- In the side wall of a tracked cargo platform, this piece leads the deck's load straight down into a cross beam.
- Below: the top of the beam, a 40 x 40 x 2 mm tube in S235, 240 mm above the floor. Between its rounded edges it is flat for 32 mm along the machine.
- Above: the underside of the frame's top tube, 20 x 20 x 2 mm in S235, 442 mm above the floor.
- Outside: a 1 mm side sheet lies on the outer face of the sill below, which is in line with the top tube's. It reaches up to the top tube's underside, and is welded to this piece too.
- Load: 250 kg of cargo. With all of it against one side, two posts share it, 1.2 kN each, and more over bumps.
- Inside a closed hull; damp at times.
- The workshop wants to keep few stock sizes.
- 120 a year.

The gap between beam and top tube is 442 - 240 = 202 mm, and that is the length. The load is small: 1.2 kN on roughly 137 mm² of steel is about 9 MPa. Strength would allow a much lighter section.

I still use the 20 x 20 x 2 mm S235 tube of the frame. Its width matches the top tube, so the outer face is flush and the side sheet lies flat against it for welding. It also adds no new stock to the rack.

Both ends are sawn square. The post needs no mitre, hole or end plate. At the top, its inner and outer walls are in line with the top tube's, but meet that tube's rounded lower edges; the weld fills the gap of up to 3 mm. At the foot, the post stands on the beam's flat, 10 mm in from either side, so the load bends the beam's 2 mm top wall. That wall yields at about 235 x 2² / 0.5 x (2 x 0.5 + 4 x √0.5) = 7200 N, six times the 1.2 kN.

The part in FreeCAD (millimetres):

```python
"""Beam post, upright along Z. Its foot is at z = 0, which is 240 above the floor."""

import FreeCAD as App
import Part
from FreeCAD import Vector

TUBE, TUBE_WALL, TUBE_R = 20, 2, 3
FRAME_TOP = 462
HULL_BOTTOM = 180
SILL_TOP = HULL_BOTTOM + TUBE
TOP_UNDER = FRAME_TOP - TUBE
BEAM = 40
BEAM_TOP = SILL_TOP + BEAM


def rounded_bar(side, r, length):
    """A square bar about Z, from z = 0 upward, with its upright edges rounded."""
    bar = Part.makeBox(side, side, length, Vector(-side / 2, -side / 2, 0))
    upright = [e for e in bar.Edges if abs(e.CenterOfMass.z - length / 2) < 1e-6]
    return bar.makeFillet(r, upright)


length = TOP_UNDER - BEAM_TOP
side = TUBE
wall = TUBE_WALL
r = TUBE_R

result = rounded_bar(side, r, length).cut(rounded_bar(side - 2 * wall, r - wall, length))
Part.show(result)
```
